- Sits on a 12 mm pivot pin, and holds a ball bearing's inner ring away from an aluminium lug.
- Datum: the lug's face. Its pin hole is 12, opening to 13 at the mouth.
- The bearing's face is 4.0 from the datum. Its inner ring is 12 × 15.8; the outer ring turns and mustn't be touched.
- A swinging link starts 2 from the datum, with a 21 mm hole round the pin.
- A screw clamps pin, rings, spacer and lug together with 11 kN. The weakest lug is cast A356, which yields at about 200 MPa.
- 600 a year, two in each robot.

Eleven kilonewtons pass from a narrow steel ring into soft aluminium across 4 mm, so the spacer has to spread them. I turn it from C45 bar in one clamping.

The nose is 15.5 across, just inside the inner ring's 15.8, and stays clear of the outer ring. A plain sleeve of that diameter would press the lug on a ring from 13 to 14.9 mm: 42 mm² and about 260 MPa, which would crush the casting.

So the other end has a foot 20 across. Inside its broken edge it bears from 13 to 19.4 mm: 163 mm² and 68 MPa. The foot is 1.5 thick, which leaves 0.5 to the moving link, and its diameter is smaller than the link's 21 mm hole.

The bore is 12.2, loose on the pin, because the pin locates the bearings and the spacer only sets a distance. The length of 4.0 is the one size that matters.

The model, in CadQuery:

```python
"""Link spacer."""

import cadquery as cq

LINK_Y = 2
LINK_LIP = 2
edge = 0.3

result = (
    cq.Workplane("XY")
    .circle(20 / 2)
    .extrude(1.5)
    .edges("%CIRCLE")
    .chamfer(edge)
    .faces(">Z")
    .workplane()
    .circle(15.5 / 2)
    .extrude(LINK_Y + LINK_LIP - 1.5)
    .faces(">Z")
    .edges()
    .chamfer(edge)
    .faces(">Z")
    .workplane()
    .hole(12.2)
)
```
